Three small linear slides in one instrument are each driven by a motor and a lead screw. This part joins motor, screw bearings and bed; 450 are needed a year. Measure along the screw from the motor's face.

- Motor: 28 mm square, pilot Ø22 x 2, M2.5 threads on a 23 square.
- Coupling: Ø14, at 6.5 to 24.5. Its set screws need a key from the side away from the bed.
- Bearings: a matched pair, Ø13 outside, at 29.5 to 39.5. They take all thrust, 80 N at peak both ways. A separate 18 mm square plate clamps their outer rings from the motor's side, with M2 screws on a 13 square.
- Bed: flat, 16 below the axis, with M3 screws from beneath at 10 and 24. Two Ø2.5 pins at 8 and 40, 10.25 to one side of the axis and standing 1.5 high, set the direction.

The screw goes in from the motor's end.

If motor and bearings had separate brackets, the fitter would have to line them up 450 times a year. One block milled from 6061 lets the shop bore motor pilot and bearing seat in a single set-up, the seat through the pilot. It is black anodised with bare seats.

The flange is 4 mm thick. Its Ø16 hole lets the screw with its Ø13 bearings through, and then the coupling, with 1 mm to spare all round. The middle is open above a 6.5 mm floor, so a key reaches the coupling.

The bearing wall is 12 mm thick. Its seat begins at 30 mm, so the pair stands 0.5 mm proud and the plate clamps rings, not block. Behind the pair a 2.5 mm lip with a Ø10.5 hole takes the thrust away from the motor and leaves the inner rings free; the plate takes the other direction. The foot is 18 mm wide, and its straight side lies against the bed's two pins.

CAD program (FreeCAD, mm):

```python
"""Drive block. Motor flange, room for the coupling, and the seat of the screw's two fixed bearings, which is bored in line through the motor's pilot.
The screw's axis is z, from the motor's face at z = 0; the bed, which the brief puts below the axis, is here at y = -16."""

import FreeCAD as App
import Part
from FreeCAD import Vector

UP = Vector(0, 0, 1)
DOWN = Vector(0, 0, -1)
BACK = Vector(0, 1, 0)
BOTH = (-1, 1)
CLEARANCE = {2: 2.4, 2.5: 2.9, 3: 3.4, 4: 4.5}  # ISO 273 medium
LEAD_IN = 0.3
SMALL_MOTOR = (28, 33, 12, 15, 23, 2.5)
MOTOR_PILOT_D = 22
AXIS_H = 16
DRIVE_W, DRIVE_L = 18, 42
DRIVE_FLANGE_T, DRIVE_FLOOR_T, DRIVE_WALL_T = 4, 6.5, 12
DRIVE_SCREWS = (10, 24)
PILOT_SINK, COUPLING_HOLE_D = 2.2, 16
SCREW_BEARING = (4, 6.9, 13, 5)  # bore, over the inner ring, outside, width of each
SEAT_FROM = DRIVE_L - DRIVE_WALL_T
SEAT_MOUTH_D, ABUTMENT_D = 14, 10.5
PAIR_FROM = SEAT_FROM - 0.5  # the pair stands proud of its seat, for the retainer to clamp
SEAT_TO = PAIR_FROM + 2 * SCREW_BEARING[3]
RETAINER_SQUARE = 13


def square_of(side):
    return [(side / 2 * a, side / 2 * b) for a in BOTH for b in BOTH]


def block(xs, ys, zs):
    return Part.makeBox(xs[1] - xs[0], ys[1] - ys[0], zs[1] - zs[0], Vector(xs[0], ys[0], zs[0]))


def drill(shape, points, way, d, depth):
    for point in points:
        shape = shape.cut(Part.makeCylinder(d / 2, depth, point, way))
    return shape


def bore(shape, mouth, way, d, depth, mouth_d):
    """An H7 seat with its lead-in."""
    shape = drill(shape, [mouth], way, d, depth)
    return shape.cut(Part.makeCone(mouth_d / 2, d / 2, LEAD_IN, mouth, way))


def level(points, z):
    return [Vector(x, y, z) for x, y in points]


frame, half = SMALL_MOTOR[0] / 2, DRIVE_W / 2
part = block((-frame, frame), (-AXIS_H, frame), (0, DRIVE_FLANGE_T))
part = part.fuse(block((-half, half), (-AXIS_H, DRIVE_FLOOR_T - AXIS_H), (0, DRIVE_L)))
part = part.fuse(block((-half, half), (-AXIS_H, half), (DRIVE_L - DRIVE_WALL_T, DRIVE_L)))
part = part.removeSplitter()
part = bore(part, Vector(0, 0, 0), UP, MOTOR_PILOT_D, PILOT_SINK, MOTOR_PILOT_D + 2 * LEAD_IN)
part = drill(part, [Vector(0, 0, 0)], UP, COUPLING_HOLE_D, DRIVE_FLANGE_T)
part = bore(part, Vector(0, 0, SEAT_FROM), UP, SCREW_BEARING[2], SEAT_TO - SEAT_FROM, SEAT_MOUTH_D)
part = drill(part, [Vector(0, 0, DRIVE_L)], DOWN, ABUTMENT_D, DRIVE_WALL_T)
part = drill(part, level(square_of(SMALL_MOTOR[4]), 0), UP, CLEARANCE[2.5], DRIVE_FLANGE_T)
part = drill(part, level(square_of(RETAINER_SQUARE), DRIVE_L), DOWN, CLEARANCE[2], DRIVE_WALL_T)
part = drill(part, [Vector(0, -AXIS_H, z) for z in DRIVE_SCREWS], BACK, 3, DRIVE_FLOOR_T)

result = part.removeSplitter()
Part.show(result)
```
